A set of 29 of these blades shears hair against the inside of a shaver's foil, which makes 8.7 million a year. Taking the axis of the foil's arch as datum, the foil's inner radius is 6.95 mm, the studs that hang the foil leave 12.8 mm between their ends for the blades to pass as the head goes on, and a plastic block, 8.8 mm wide and 2.5 mm thick, holds each blade from the axis downward. The set is pressed outward with 1.7 N and slides 2.2 mm along the axis about 7,000 times a minute, dry and in hair dust, cutting in both directions.

At 8.7 million a year the blade has to come off a fast press, so it is a flat stamping in 0.15 mm stainless 420, hardened to 54 HRC. The arc is stamped 0.08 mm oversize and ground to 6.95 mm, the foil's own radius, so that both its edges are sharp and lie on the foil.

The blade is 12.6 mm wide, which clears the studs by 0.1 mm each side. Its arc's ends are rounded at 2 mm radius, so they curve away from the foil and cannot dig into it. That leaves about 60° of working arc each side of the crown.

Below the axis is a dovetail root, 1.6 mm deep, that widens from 4.6 to 6.4 mm. Plastic moulded round it cannot let the blade pull out, and 1.2 mm of the block remains at each side.

The part in CadQuery (millimetres):

```python
"""Cutter blade. Both edges of its ground arc cut. The arc's ends curve away from the foil"""

import math

import cadquery as cq

PLAY = 0.1
RIB = 1.2
FOIL_R = 7
FOIL_T = 0.05
STUD_H = 0.6
BLADE_T = 0.15
BLADE_R = FOIL_R - FOIL_T
BLADE_RELIEF = 2
BLOCK_W = 8.8
stock = 0

blade = (
    cq.Workplane("XY")
    .circle(BLADE_R + stock)
    .extrude(BLADE_T)
    .intersect(
        cq.Workplane("XY").box(
            2 * (FOIL_R - STUD_H - PLAY), FOIL_R + stock, BLADE_T, centered=(True, False, False)
        )
    )
    .edges("|Z")
    .edges(">Y")
    .fillet(BLADE_RELIEF)
)

# dovetail root
root_w = BLOCK_W - 2 * RIB
neck_w = root_w - 2 * 1.6 / math.tan(math.radians(60))
root = (
    cq.Workplane("XY")
    .polyline([(-root_w / 2, -1.6), (root_w / 2, -1.6), (neck_w / 2, 0), (-neck_w / 2, 0)])
    .close()
    .extrude(BLADE_T)
)

result = blade.union(root)
```
